A small motor has to drive a nylon wheel at 22 motor turns to one, both ways, and you are designing the worm between them.

Datum: the motor's front face, on its shaft's axis.
- The shaft is 1.5 mm across, knurled at its end, and ends 8 mm ahead of the face.
- The wheel has 22 straight teeth of module 0.4 with 20° flanks, and is 2.6 mm wide. Its axis is square to the shaft, 5.76 mm ahead of the face and 6.6 mm to one side.
- A fixed bulkhead ends 1.35 mm ahead of the face. A turning hub begins at 9.3 mm.

The motor runs at up to 9,000 rpm and stalls at 2 mN·m. A clutch limits the wheel to 8 mN·m. The mesh is greased, in a closed toy gearbox. Yearly need: 200,000.

The centre distance fixes the pitch diameter: 2 × (6.6 − 4.4) = 4.4 mm. One start gives the 22 to 1. The lead angle is then atan(0.4/4.4) = 5.2°, small enough to run with the wheel's straight teeth.

At 8 mN·m the thrust is 8/4.4 = 1.8 N. Moulded acetal carries that, and slides well on nylon with grease.

The worm is 6.6 mm long and spans 2.2 to 8.8 mm ahead of the motor. That clears the bulkhead by 0.85 mm and the hub by 0.5. The bore is blind, 5.8 mm deep. Its floor stops on the shaft's end, so the press sets the position without a gauge. The bore is 0.03 mm under the shaft, and about 1 mm of wall remains below the thread.

The mould parts through the axis, so the thread needs no unscrewing. A sliding pin forms the bore.

The model, in CadQuery:

```python
"""Worm. One right-hand start, along z, which points away from the motor; z = 0 is the bore's mouth, 2.2 mm ahead of the motor's face. The motor's shaft stops on the floor of its bore."""

import math
import cadquery as cq

LIGHT_PRESS = 0.03
LEAD_IN = 0.3
MODULE = 0.4
BACKLASH = 0.08
WORM_D = 4.4
WORM_L = 6.6
WORM_FLOOR = 0.8
MOTOR_SHAFT = (1.5, 8)


def tan(degrees):
    return math.tan(math.radians(degrees))


def bore(d, floor):
    """A hole with a lead-in at its mouth."""
    return (
        cq.Workplane("XZ")
        .polyline([(0, 0), (d / 2 + LEAD_IN, 0), (d / 2, LEAD_IN), (d / 2, floor), (0, floor)])
        .close()
        .revolve(360, (0, 0, 0), (0, 1, 0))
    )


lead, root, tip = math.pi * MODULE, WORM_D / 2 - 1.25 * MODULE, WORM_D / 2 + MODULE - BACKLASH / 2
gap = [(r, lead / 4 + BACKLASH / 2 + (r - WORM_D / 2) * tan(20)) for r in (root, tip + 0.1)]
section = cq.Workplane("XZ").polyline(gap + [(r, -z) for r, z in gap[::-1]]).close()
groove = section.sweep(cq.Wire.makeHelix(lead, lead, WORM_D / 2), isFrenet=True, clean=False)

worm = cq.Workplane("XY").circle(tip).extrude(WORM_L).rotate((0, 0, 0), (0, 0, 1), 45)
for turn in range(-1, math.ceil(WORM_L / lead) + 1):
    worm = worm.cut(groove.translate((0, 0, turn * lead)))
worm = worm.cut(bore(MOTOR_SHAFT[0] - LIGHT_PRESS, WORM_L - WORM_FLOOR))

result = worm
```
